In a 400 V servo motor whose winding reaches 145 °C, this part insulates the coils from one slot of the 90 mm long steel core; 60,000 are needed a year. Measured from the axis, the slot opens 3.2 mm wide at the 43 mm bore, widens at 22.4 mm behind the tooth tips, runs between teeth 6.2 mm wide and 30° apart, and ends 35.9 mm out in a floor square to each tooth, with 0.5 mm corner radii. A winding needle 2 mm wide must pass through the mouth without touching steel, coils 7.3 mm wide inside go round each tooth, the rotor is 42 mm across, and moulded saddles 4 mm high carry the wire over the core's ends.

The needle passes bare tooth tips on every turn, so the liner has to cover them as well as the floor and flanks. A PPSU profile extruded to the slot's shape holds that form by itself, stays stiff at 145 °C, and only needs cutting to length.

The wall is 0.5 mm. Two of them on a 6.2 mm tooth make 7.2 mm, inside the coil's 7.3. At the mouth they leave 2.2 mm for the 2 mm needle.

Both lips run down the tooth tips and stop 0.1 mm short of the bore, clear of the rotor. The outer bends have a 0.75 mm radius, so they do not ride on the slot's 0.5 mm corners.

The length is 95.6 mm. The liner stands 2.8 mm out of each end of the core, beside the saddles and below their tops, so the wire has no bare steel edge to cross.

The part in build123d (millimetres):

```python
"""Slot liner."""

import math
from build123d import *

SHEET_T, SHEETS, PUNCH_R = 0.5, 180, 0.25
STACK_L = SHEET_T * SHEETS
STATOR_BORE = 43
SLOTS = 12
SLOT_PITCH = 360 / SLOTS
TOOTH_W = 6.2
TOOTH_TIP = 22.4
TOOTH_ROOT = 35.9
SLOT_MOUTH = 3.2
LINER_T, LINER_PROUD, LINER_PLAY = 0.5, 2.8, 0.1


def tan(degrees):
    return math.tan(math.radians(degrees))


def polar(radius, degrees):
    return radius * math.cos(math.radians(degrees)), radius * math.sin(math.radians(degrees))


def from_tooth(along, across):
    """A point of the slot on +X, given along and across the tooth on its -Y side."""
    (ax, ay), (cx, cy) = polar(along, -SLOT_PITCH / 2), polar(across, 90 - SLOT_PITCH / 2)
    return ax + cx, ay + cy


def slot_half_width(along, gap):
    """From a tooth's middle to a line that keeps gap / 2 from the middle of the slot."""
    return along * tan(SLOT_PITCH / 2) - gap / 2 / math.cos(math.radians(SLOT_PITCH / 2))


def slot_corners(start, inset=0.0):
    """One side of a slot, from its mouth at x = start to the middle of its floor."""
    tip, flank, floor, mouth = TOOTH_TIP + inset, TOOTH_W / 2 + inset, TOOTH_ROOT - inset, SLOT_MOUTH - 2 * inset
    return [(start, -mouth / 2), from_tooth(tip, slot_half_width(tip, mouth)), from_tooth(tip, flank), from_tooth(floor, flank),
            from_tooth(floor, slot_half_width(floor, 0))]


def mirrored(corners):
    return corners + [(x, -y) for x, y in corners[-2::-1]]


def folded(corners, thickness, radius, plane=Plane.XY):
    """The section of a strip whose middle runs through the corners, bent at each to this inside radius."""
    with BuildSketch(plane) as section:
        with BuildLine():
            FilletPolyline(*corners, radius=radius + thickness / 2)
        trace(line_width=thickness)
    return section.sketch


def liner_profile():
    return folded(mirrored(slot_corners(STATOR_BORE / 2 + LINER_PLAY, LINER_T / 2)), LINER_T, PUNCH_R)


with BuildPart() as liner:
    extrude(liner_profile(), amount=STACK_L + 2 * LINER_PROUD, dir=(0, 0, 1))

result = liner.part
```
